- Guides a coil spring that pushes a lever up, and lets a fitter draw the lever down against it.
- Datum: top face of a 12 mm aluminium base; up is positive.
- Base: reamed 14 mm hole, with a recess 19 × 2 in the underside.
- Spring: 18 outside, 1.8 wire, 68 free, 2 N/mm; it stands on the base.
- Lever: 12 thick, underside normally at 38, with an 8 mm hole for the stud. It tilts by about 3°.
- The fitter must be able to lower it by 6.5, where it meets a firm stop. In service it must be free to rise by 7 as a tyre wears.
- An M6 lock nut, 7 high, does the drawing.
- A rail passes overhead at 84.
- Damp; 240 a year.

One turned stainless stud does all three jobs: guide, stop and pull rod.

The spring's inside is 18 − 3.6 = 14.4 mm, so the guiding part is 13.8. It ends at 31.5, exactly 6.5 under the lever, and its shoulder is the firm stop. Above it the stud shrinks to 6 mm, which leaves 1 mm all round in the lever's hole for the tilt.

The M6 thread runs from 42 to 66. With the lever drawn down its top is at 43.5, so the nut still has thread there. In service the nut is backed off to 57, 7 above the lever, and the stud's end stays 18 under the rail.

Drawn down, the spring pulls on the stud with 36.5 × 2 = 73 N, only 5 MPa in the 4.5 mm thread relief. A 14.04 mm press fit holds the stud, and an 18 × 2 head in the base's recess keeps it from being pulled up and out.

The part in build123d (millimetres):

```python
"""Spring stud, upright. The base's top face, the datum for heights, lies here at z = 132."""

import math
from build123d import *

Z = Vector(0, 0, 1)
BOTH = (-1, 1)
BASE_Z = 120
BASE_T = 12
BASE_TOP = BASE_Z + BASE_T
STUD_HEAD = (18, 2)
MODULE = 0.8
BACKLASH = 0.05
SPRING_STUD = (BASE_Z, [(STUD_HEAD[0], BASE_Z + STUD_HEAD[1]), (14.04, BASE_TOP), (13.8, 163.5), (6, 172), (4.5, 174), (6, 198)], [])  # its nut can draw the lever down by 6.5, onto the shoulder at 163.5


def pilot(hole):
    """Diameter and depth of the drill that goes first."""
    d = hole["d"] - hole.get("tap", 0.2 * hole.get("ream", 0))
    return d, hole["depth"] + hole.get("blind", 0) * 2 * hole.get("tap", 0)


def drill(rows):
    """Cuts a table of holes from the part in hand."""
    cutters = []
    for hole in rows:
        r, depth, (first, deep) = hole["d"] / 2, hole["depth"], pilot(hole)
        if "sink" in hole:
            mouth = [(hole["sink"] / 2, 0), (r, r - hole["sink"] / 2)]
        elif "bore" in hole:
            mouth = [(hole["bore"][0] / 2, 0), (hole["bore"][0] / 2, -hole["bore"][1]), (r, -hole["bore"][1])]
        else:
            mouth = [(r, 0)]
        end = [(first / 2, -depth), (first / 2, -deep), (0, -deep - 0.3 * first)] if hole.get("blind") else [(0, -depth)]
        outline = list(dict.fromkeys([(0, 0), *mouth, (r, -depth), *end]))
        cutter = Solid.revolve(Face(Wire.make_polygon([(u, 0, v) for u, v in outline])), 360, Axis.Z)
        cutters.append(cutter.moved(Plane(hole["at"], z_dir=-hole["into"]).location))
    add(cutters, mode=Mode.SUBTRACT)


def contour(sizes, inside=False, edge=0.4):
    """The outside or the bore of a turned piece as (radius, z) from end to end, with lead-in chamfers."""
    start, steps, last = sizes[0], sizes[2 if inside else 1], sizes[1][-1][1]
    steps = [(d / 2, last if end is None else end) for d, end in steps] or [(0, last)]
    way, points = -1 if inside else 1, []
    radii = [None, *(r for r, _ in steps), None]
    for k, (r, end) in enumerate(steps):
        for z, other, beyond, sense in ((start, radii[k], k - 1, 1), (end, radii[k + 2], k + 3, -1)):
            drop = 9 if other is None else way * (r - other)
            relief = other is not None and radii[beyond] is not None and way * (radii[beyond] - other) > 0
            points += [(r - way * edge, z), (r, z + sense * edge)][::sense] if r and drop > 2 * edge and not relief else [(r, z)]
        start = end
    return points


def turned(sizes):
    """Revolves a turned piece about z."""
    outline = contour(sizes) + contour(sizes, True)[::-1]
    while outline[-1][0] == 0 and outline[-2][0] == 0 and outline[-3][0] == 0:
        del outline[-2]
    lathed(outline)


def lathed(outline, mode=Mode.ADD):
    """Revolves an outline of (radius, z) about z."""
    with BuildSketch(Plane.XZ) as section:
        Polygon(*dict.fromkeys(outline), align=None)
    revolve(section.sketch, Axis.Z, mode=mode)


def cut_teeth(teeth, z0, z1):
    """Cuts involute teeth, 20 degrees, in a blank; one tooth points along +x."""
    pitch, pressure = MODULE * teeth / 2, math.radians(20)
    base, root, tip = pitch * math.cos(pressure), pitch - 1.25 * MODULE, pitch + 1.2 * MODULE
    involute = lambda r: math.sqrt(max(r / base, 1) ** 2 - 1) - math.acos(min(base / r, 1))
    half = lambda r: (math.pi * MODULE / 2 - BACKLASH) / (2 * pitch) + involute(pitch) - involute(r)
    at = lambda r, side: (r * math.cos(turn := math.pi / teeth + side * (math.pi / teeth - half(r))), r * math.sin(turn))
    with BuildSketch(Plane.XY.offset(z0)) as gaps:
        with BuildLine():
            for side in BOTH:
                ThreePointArc(at(root, side), at(pitch, side), at(tip, side))
            Line(at(root, -1), at(root, 1))
            Line(at(tip, -1), at(tip, 1))
        gap = make_face(mode=Mode.PRIVATE)
        with PolarLocations(0, teeth):
            add(gap)
    extrude(gaps.sketch, z1 - z0, dir=Z, mode=Mode.SUBTRACT)


sizes = SPRING_STUD
rows = ()
teeth = None

with BuildPart() as part:
    turned(sizes)
    if rows:
        drill(rows)
    if teeth:
        cut_teeth(teeth, sizes[0], sizes[1][0][1])

result = part.part
```
